- A handhold across a humanoid's chest, which also guards the electronics behind it.
- Datum: the chest's centre line, and the flat top of the two shoulder housings, height 0.
- It stands on those tops. In each, a hole for an M4 screw from below lies 111 mm from the centre line and 5 mm behind the housing's front edge.
- A round cup rises from each housing: 91.6 mm in diameter, centred 152 mm from the centre line and 41 mm behind the screw holes.
- A row of converters, up to 20 mm high, starts 10 mm behind the line of the holes. Air must reach it from the front.
- People steady the hanging robot by it, with up to 300 N.
- Make one a year.

Hands will pull at the middle, and only one screw fits at each end. So the bar is deepest in the centre, 19 mm, and thins to about 12 mm at the screws. The front is bowed and the back flat, 5 mm clear of the converters.

The ends are hollowed to follow the cups with 0.3 mm of play. Between them the lower edge rises to 31 mm, so air reaches the converters below it.

The centre is a diamond 74 mm high. A slot in each arm, 72 × 13 mm, saves about 40 g. With 300 N at the middle, the slot's inner end sees about 150 N × 66 mm / 1,000 mm³ = 10 MPa, so aluminium 6061-T6 is ample. The screws are the weak spot: a forward pull tips the feet on the housings' front edge and puts 150 N × 56 mm / 5 mm = 1.7 kN into each, which is to be tested.

The bar is milled from plate with a ball mill, which the bowed face asks for.

Square edges would cut into a hand that pulls with 300 N. So the edges of the outline and of the slots are rounded by 2 mm, front and back, and the upper corners at the arms' ends by 5 mm. Only at the feet and against the cups do the edges stay square.

The part in build123d (millimetres):

```python
"""Chest bar. Diamond centre and two slotted arms, bowed forward; its ends hug the collar cups.

The flat tops of the housings lie at z = 163 and the screw holes at y = -57; the front faces -y.
"""

from dataclasses import dataclass, replace
from build123d import *

COLLAR_X = 152
COLLAR_Y = -16
PITCH = {2: 0.4, 2.5: 0.45, 3: 0.5, 4: 0.7, 5: 0.8, 6: 1.0, 8: 1.25}


def frame(at=(0, 0, 0), z=(0, 0, 1), x=None):
    return Plane(origin=at, x_dir=x, z_dir=z).location


def seats(way, *points):
    return tuple(frame(p, way) for p in points)


@dataclass(frozen=True, eq=False)
class Screws:
    """A set of like screws. seats: where the heads bear, shanks toward -z; grip: what they clamp; sink: depth of their counterbores."""
    m: float
    length: float
    grip: float
    seats: tuple
    sink: float = 0
    norm: str = "ISO4762"
    locked: bool = True  # with medium thread lock, which is kept away from ABS

    def at(self, place):
        return replace(self, seats=tuple(place * seat for seat in self.seats))

    def only(self, *numbers):
        return replace(self, seats=tuple(self.seats[k] for k in numbers))

    def threads(self):
        return [{"male": False, "d": self.m, "pitch": PITCH[self.m], "from": tuple((s * Pos(Z=-self.grip)).position), "to": tuple((s * Pos(Z=-self.tapped)).position)} for s in self.seats]

    @property
    def tapped(self):
        return self.length + 1.6 * PITCH[self.m]


FRONT_Y = -52
FRONT_T = 10
WING_Z = 144
WING_TOP = 163
COLLAR_R = 46
BAR_SCREWS = Screws(4, 20, WING_TOP - WING_Z - 6, seats((0, 0, -1), (111, -57, WING_Z + 6)), 6)


def contour(*nodes):
    """A closed outline. (u, v): a corner; (u, v, r): a rounded one; a list: an arc or a smooth curve from the node before, through its points."""
    edges, last = [], nodes[0][:2]
    for node in (*nodes[1:], nodes[0]):
        end = (node[-1] if isinstance(node, list) else node)[:2]
        if isinstance(node, list):
            points = [Vector(*p[:2]) for p in (last, *node)]
            arc = Edge.make_three_point_arc(points[0], points[len(points) // 2], points[-1])
            edges.append(arc if all(arc.distance_to(p) < 0.01 for p in points) else Edge.make_spline(points))
        elif end != last:
            edges.append(Edge.make_line(last, end))
        last = end
    face = Face(Wire(edges))
    for u, v, r in (p for p in (n[-1] if isinstance(n, list) else n for n in nodes) if len(p) == 3):
        face = face.fillet_2d(r, [face.vertices().sort_by_distance((u, v, 0))[0]])
    return face


def symmetric(*nodes):
    """The outline whose half at u >= 0 runs through these nodes; a curve that starts or ends on u = 0 is drawn whole."""
    flip = lambda p: (-p[0], *p[1:])
    ends = [n[-1] if isinstance(n, list) else n for n in nodes]
    back = [flip(ends[-1])] * bool(ends[-1][0])
    for node, before in zip(nodes[:0:-1], ends[-2::-1]):
        back.append([*map(flip, node[-2::-1]), flip(before)] if isinstance(node, list) else flip(before))
    nodes = [*nodes, *back]
    if not ends[-1][0] and isinstance(nodes[len(ends) - 1], list):
        nodes[len(ends) - 1:len(ends) + 1] = [nodes[len(ends) - 1] + nodes[len(ends)]]
    if not ends[0][0] and isinstance(nodes[1], list):
        nodes = [nodes[-2][-1] if isinstance(nodes[-2], list) else nodes[-2], nodes[-1] + nodes[1], *nodes[2:-1]]
    return contour(*nodes)


def disc(d, u=0.0, v=0.0):
    return Face(Wire.make_circle(d / 2, Plane((u, v, 0))))


def rounded(u0, u1, v0, v1, r=0.0):
    return contour(*[(u, v, r) if r else (u, v) for u, v in ((u0, v0), (u1, v0), (u1, v1), (u0, v1))])


def along(axis, face, start, end, mode=Mode.ADD):
    """Extrudes an outline along x, y or z; it is drawn in (y, z), (x, z) or (x, y)."""
    plane = {"x": Plane.YZ.offset(start), "y": Plane.XZ.offset(-start), "z": Plane.XY.offset(start)}[axis]
    extrude(plane * face, end - start, dir=[float(axis == a) for a in "xyz"], mode=mode)


def spun(profile):
    return Solid.revolve(Face(Wire.make_polygon([(d / 2, 0, z) for d, z in profile])), 360, Axis.Z)


def tap(*sets, through=0.0):
    """Tapped holes: blind, with the tap drill's point, or through so much metal."""
    tools = []
    for s in sets:
        core, floor = round((s.m - PITCH[s.m]) * 20 + 0.01) / 20, s.tapped + 1.6 * PITCH[s.m]
        foot = [(s.m, -s.grip - through), (0, -s.grip - through)] if through else [(s.m, -s.tapped), (core, -s.tapped), (core, -floor), (0, -floor - 0.3 * core)]
        tool = spun([(0, 0.3 - s.grip), (s.m, 0.3 - s.grip), *foot])
        tools += [seat * tool for seat in s.seats]
    add(tools, mode=Mode.SUBTRACT)


def both_sides(screws):
    return replace(screws, seats=screws.seats + tuple(Pos(-2 * s.position.X) * s for s in screws.seats))


front, end, low = FRONT_Y - FRONT_T, 131, WING_TOP - 8  # the feet are drawn down to low, and cut off once the edges are rounded
with BuildPart() as part:
    along("y", symmetric((0, 256), [(9, 253), (24, 240), (45, 225), (90, 207), (end, 200)], (end, low), (119, low), [(102, WING_TOP), (70, 178), (42, 193), (29, 194), (14, 187), (6, 183), (0, 182)]), front - 12, FRONT_Y)
    along("z", symmetric((0, front - 9), [(65, front - 6.7), (end + 2, front + 0.3)], (end + 2, FRONT_Y + 1)), 150, 260, Mode.INTERSECT)
    fillet(part.edges().filter_by(Axis.Y), 5)  # the outline's corners
    slot = contour((-29.4, -6.6), (29.4, -6.6), [(36, 0), (29.4, 6.6)], (-29.4, 6.6), [(-36, 0), (-29.4, -6.6)])
    for side in (1, -1):
        along("y", Pos(side * 72, 198) * Rot(Z=-side * 22) * slot, front - 12, FRONT_Y, Mode.SUBTRACT)  # round-ended slots
    faces = part.faces().sort_by(Axis.Y)
    fillet([*faces[0].edges(), *faces[-1].edges()], 2)  # outline and slots, front and back, where a hand pulls
    along("z", rounded(-end - 1, end + 1, -80, -50), low - 1, WING_TOP, Mode.SUBTRACT)
    for side in (1, -1):
        along("z", disc(2 * COLLAR_R + 0.2, side * COLLAR_X, COLLAR_Y), 150, 260, Mode.SUBTRACT)
    tap(both_sides(BAR_SCREWS))

result = part.part
```
